We need the seat that carries the grab's tube on the bow floor of an underwater vehicle. The tube is 48 mm across and lies level, its axis 31 mm above the floor.

Take the forward pair of floor holes as datum. The holes are 5.5 mm, 44 mm apart across the tube, with a second pair 219 mm aft; screws come up from below. The floor has a window from 13 to 197 mm aft, which the seat must bridge. All the floor's edges are rounded at 8 mm, so the flat under the seat stops at 5 mm aft and begins again at 205 mm. Two hose clips, 12 mm wide, go round tube and seat together, at 39 and 181 mm. The floor ends 13 mm ahead of the datum and 243 mm behind it; slight overhang ahead is harmless.

With 5 kg in the grab, the forward clip presses down with 125 N and the after one pulls up with 76 N. Sea water, sand, knocks. Twelve a year.

A bar with one round groove does the whole job: 252 mm long, 58 wide and 14 high, milled from polypropylene, which neither corrodes nor scratches the tube's coating. The groove has the tube's 24 mm radius and leaves 7 mm of plastic under it.

Between the flats, 200 mm apart, the forward clip bends the bar with 125 x 34 x 166 / 200 = 3.5 N m. If only the 7 mm strip carried that, it would see 3,500 x 6 / (58 x 7²) = 7.4 MPa, which polypropylene bears easily.

The four M5 threads run right through the 14 mm, so there are no nuts to hold beside the tube. They stand 22 mm from the axis, where the groove, 17 mm to each side at the top, does not reach them. The underside is flat, so the clips pass below it in the window. The forward corners are rounded at 10 mm.

The model, in CadQuery:

```python
"""Arm rail. Its underside is on z = 0, the tube's axis is over x = 0, and y points aft: the forward holes, the brief's datum, are at y = -367."""

import cadquery as cq

PLATE = 20
FLOOR_Z = 12
FLOOR_TOP = FLOOR_Z + PLATE
CAN_R = 24
ARM_AT = (-34, -105, 63)
RAIL_W, RAIL_H, RAIL_Y, RAIL_SCREWS_Y, RAIL_PITCH, RAIL_CORNER = 58, 14, (-386, -134), (-367, -148), 44, 10

RAIL_SCREWS = [(s * RAIL_PITCH / 2, y) for y in RAIL_SCREWS_Y for s in (-1, 1)]


def seated_bar(half_width, ys, height, seat_r, axis_z, screws, nose=0):
    """A bar on z = 0 with a round seat along y, and M5 threads right through. nose: the radius on its forward corners."""
    length = ys[1] - ys[0]
    bar = (
        cq.Workplane("XY", origin=(0, sum(ys) / 2, 0))
        .box(2 * half_width, length, height, centered=(True, True, False))
    )
    if nose:
        bar = bar.edges("|Z and <Y").fillet(nose)
    seat = cq.Workplane("XZ", origin=(0, ys[1], axis_z)).circle(seat_r).extrude(length)
    threads = cq.Workplane("XY").pushPoints(screws).circle(5 / 2).extrude(height)
    return bar.cut(seat).cut(threads)


RAIL = (RAIL_W / 2, RAIL_Y, RAIL_H, CAN_R, ARM_AT[2] - FLOOR_TOP, RAIL_SCREWS, RAIL_CORNER)

result = seated_bar(*RAIL)
```
